Please design the fairing that joins a drone's body to its tail. Measure from its front face, the centre plane and the waterline.

The body's end is 166 wide, 63 above the waterline and 52 below. The tail root begins 375 aft and is 61 wide, 25 above and 36 below. A 25 mm carbon tube runs right through, 6 below the waterline. It is bonded in the body only, and must be free to slide in your part and in the tail root as they grow and shrink with heat. It carries the tail of about 1 kg, also at 3 g; your part locates it and takes the air load.

The body's last frame has two 4 mm dowels, 68 either side on the waterline, standing out 8. Its cable windows are 36 x 48, centred 38 either side and 3 up. Cables enter the tail root 20.5 either side and 1 below the waterline, in 12 mm holes.

A landing sensor of 36 x 20 x 13 looks down from 160 aft, its back 27 below the waterline; its lead leaves 12 right of centre. It flies in rain. We build 50 a year, and mass this far aft upsets the balance.

Mass behind the balance point counts most here, so the skin is only 1 mm thick. The tube takes the bending. As it slides, the skin takes the tail's twist, and even 20 N m makes only about 3.5 MPa at the narrow end; for the rest it needs only its shape held. Three cross walls do that: 2 mm at each end, for bonding to the neighbours, and 1.6 mm at 190 mm.

Each wall has a 29 mm sleeve round the tube, with a 25.3 mm bore that leaves 0.15 mm of play all round. Keep glue out of it: over 375 mm, PA12 grows some 1.5 mm in 40 K and the carbon hardly at all, so the tube must slide. The front wall repeats the frame's cable windows and has two blind dowel holes, 8.5 mm deep, in 9 mm bosses. The other two walls have 12 mm cable holes.

The sensor's pocket is open below, with 1.45 mm side walls, an 8 mm hole for the lead and 0.15 mm all round for the glue, which holds the sensor and keeps the rain out.

Sintered PA12 gives this closed, tapering shape with its inner walls in one piece. At 50 a year a mould with cores would not pay. The windows let the powder out, and paint finishes the outside.

The part in build123d (millimetres):

```python
"""Boom. A pocket in its belly holds the landing sensor.

X runs to the right, y forward, z up from the ground. A station s is a distance aft of the drone's nose, so y = -s.
The front face lies at s = 740, the waterline at z = 383.
"""

import math
from bisect import bisect
from build123d import *

WATERLINE = 383  # widest line of body and inner wing, above the ground
EDGE = 2.8
BODY = [(0, 0, 0, 2.2, 140), (5, 20, 17, 2.2, 140), (20, 39, 32, 2.2, 140), (63, 64, 49, 2.3, 136), (120, 84, 59, 2.6, 130), (181, 98, 64, 3, 123), (260, 109, 66, 3.5, 116), (350, 112, 66, 3.8, 112), (470, 103, 65, 3.8, 109), (625, 79, 58, 3.1, 106), (740, 62, 51, 2.5, 106), (830, 50, 45, 2.3, 106), (970, 34, 39, 2.3, 106), (1115, 24, 35, 2.3, 106), (1300, 20, 31, 2.3, 106), (1492, 22, 15, 2.3, 106)]
BOOM = [(710, 100), (742, 82), (804, 61), (890, 44), (986, 35), (1068, 31), (1140, 30), (1350, 29), (1492, 24)]  # s, half width
BOOM_S = 740
TAIL_S = 1115
SKIN = 1.2
BOOM_SKIN = 1
RIB = 2
WEB = 1.6
GLUE = 0.15
FRAMES = {
    "front": (120.6, 411, [(80, 383, 17, 32), (32, 380, 52, 44)]),
    "bay": (307.4, 420, [(100, 384, 48, 44), (156, 388, 40, 24)]),
    "main": (363, 420, [(105, 383, 40, 46), (156, 390, 40, 24), (25, 371, 38, 34), (28, 415, 44, 30)]),
    "rear": (580.4, 404, [(94, 381, 42, 32), (32, 372, 52, 44)]),
    "boom": (739, 460, [(38, 386, 36, 48)]),
}
BOOM_TUBE = (377, 25, 660, 1325)  # z, diameter, from s, to s
BOOM_DOWEL_X = 68
LANDING, LANDING_SIZE, LANDING_LEAD = (900, 356), (36, 20, 13), 12  # the landing sensor looks down from the boom: s, z of its seat; its size; x of its lead


def curve(rows, column=1):
    """A batten through one column of a table, over its first column: a natural cubic spline."""
    xs, ys = zip(*sorted((r[0], r[column]) for r in rows))
    steps = [b - a for a, b in zip(xs, xs[1:])]
    rates = [(b - a) / h for a, b, h in zip(ys, ys[1:], steps)]
    bends = [0.0] * len(xs)
    for _ in range(30):
        for k in range(1, len(steps)):
            bends[k] = (6 * (rates[k] - rates[k - 1]) - steps[k - 1] * bends[k - 1] - steps[k] * bends[k + 1]) / (2 * (steps[k - 1] + steps[k]))

    def value(x):
        k = min(max(bisect(xs, x) - 1, 0), len(steps) - 1)
        t = (x - xs[k]) / steps[k]
        return (1 - t) * ys[k] + t * ys[k + 1] + (((1 - t) ** 3 - (1 - t)) * bends[k] + (t**3 - t) * bends[k + 1]) * steps[k] ** 2 / 6

    return value


def spread(a, b, count):
    return [a + (b - a) * k / (count - 1) for k in range(count)]


def sin(degrees):
    return math.sin(math.radians(degrees))


def cos(degrees):
    return math.cos(math.radians(degrees))


boom_width = curve(BOOM)
crown, keel, fullness, hump = (curve([(math.sqrt(r[0]), *r[1:]) for r in BODY], k) for k in (1, 2, 3, 4))


def body_depth(x, s, up, width):
    """How far the hump of the body stands above (up = 1) or below the waterline."""
    k = math.sqrt(max(s, 0))
    return (crown if up > 0 else keel)(k) * math.sqrt(max(1 - (abs(x) / width) ** fullness(k), 0)) / (1 + (abs(x) / hump(k)) ** 3.5)


def boom_solid(s0, s1, depth=0):
    sections = []
    for s in spread(s0, s1, 16):
        width, points = boom_width(s), []
        for angle in spread(90, 450, 33)[:-1]:
            up = 1 if sin(angle) > 0 else -1
            high = (crown if up > 0 else keel)(math.sqrt(s))
            z = (body_depth(width * cos(angle), s, up, width) + EDGE / 2 * abs(sin(angle))) * (1 - depth / high)
            points.append(Vector((width - 1.1 * depth) * cos(angle), -s, WATERLINE + up * z))
        sections.append(Wire([Edge.make_spline(points[16:] + points[:16], periodic=True, parameters=list(range(33)))]))
    return Solid.make_loft(sections)


def at(x, s, z):
    return Vector(x, -s, z)


def slab(x, y, z):
    """A box between pairs of coordinates."""
    return Solid.make_box(*(abs(b - a) for a, b in (x, y, z)), Plane((min(x), min(y), min(z))))


def block(x=(-1000, 1000), s=(-100, 1600), z=(0, 700)):
    return slab(x, (-s[0], -s[1]), z)


def rod(a, b, d):
    a, b = Vector(a), Vector(b)
    return Solid.make_cylinder(d / 2, (b - a).length, Plane(a, z_dir=b - a))


def opening(axis, centre, width, height, radius, depth):
    """A window with round corners through a rib ("x"), a frame ("y") or a floor ("z")."""
    plane = {"x": Plane.YZ, "y": Plane.XZ, "z": Plane.XY}[axis]
    with BuildPart() as tool:
        with BuildSketch(Plane(centre, plane.x_dir, plane.z_dir)):
            RectangleRounded(width, height, radius)
        extrude(amount=depth / 2, both=True)
    return tool.part


def largest(shape):
    return max(shape.solids(), key=lambda solid: len(solid.faces()))


def hollowed(outer, inner, structure, cuts):
    """A shell: the outer solid less its cuts, and less the inner one wherever no structure stands."""
    with BuildPart() as room:
        add(inner)
        add(structure, mode=Mode.SUBTRACT)
    with BuildPart() as shell:
        add(outer)
        add([room.part, *cuts], mode=Mode.SUBTRACT)
    return shell.part


def placed(shape, place=None):
    """The piece itself, turned in its own coordinates if that is how it lies in the sintering machine."""
    with BuildPart() as piece:
        add(largest(shape).moved(place or Location()))
    return piece.part


DOWN = Rot(180, 0, 0)
LANDING_SEAT = Pos(at(0, *LANDING)) * DOWN


def boom_tube_way(grow):
    return rod(at(0, BOOM_TUBE[2] - grow, BOOM_TUBE[0]), at(0, BOOM_TUBE[3] + grow, BOOM_TUBE[0]), BOOM_TUBE[1] + 2 * grow)


def boom_cable_ways(first, last):
    return [rod(at(k * 20.5, first, WATERLINE - 1), at(k * 20.5, last, WATERLINE - 1), 12) for k in (1, -1)]


def boom_dowel_ways(d, length):
    return [rod(at(k * BOOM_DOWEL_X, BOOM_S - 1, WATERLINE), at(k * BOOM_DOWEL_X, BOOM_S + length, WATERLINE), d) for k in (1, -1)]


width, length, height = LANDING_SIZE
pocket = [opening("z", (0, 0, height), width + 2 * GLUE, length + 2 * GLUE, 3.1, 2 * height), rod((LANDING_LEAD, 0, 1), (LANDING_LEAD, 0, -3), 8)]
ways = [boom_tube_way(GLUE), *boom_dowel_ways(4.1, 8.5), *(opening("y", at(k * x, BOOM_S, z), w, h, 8, 8) for x, z, w, h in FRAMES["boom"][2] for k in (1, -1))]
with BuildPart() as inside:
    add([block((-99, 99), s, (300, 460)) for s in ((BOOM_S - 1, BOOM_S + RIB), (930, 930 + WEB), (TAIL_S - RIB, TAIL_S + 1))])
    add([*boom_dowel_ways(9, 11), *(rod(at(0, s - 14, BOOM_TUBE[0]), at(0, s + 14, BOOM_TUBE[0]), BOOM_TUBE[1] + 4) for s in (BOOM_S, 930, TAIL_S))])
    add(LANDING_SEAT * opening("z", (0, 0, height - SKIN), width + 2 * WEB, length + 2 * WEB, 4.5, 2 * height))
    add([*ways, *boom_cable_ways(920, TAIL_S + 2)], mode=Mode.SUBTRACT)

result = placed(hollowed(boom_solid(BOOM_S, TAIL_S), boom_solid(BOOM_S, TAIL_S, BOOM_SKIN), inside.part, [LANDING_SEAT * solid for solid in pocket]))
```
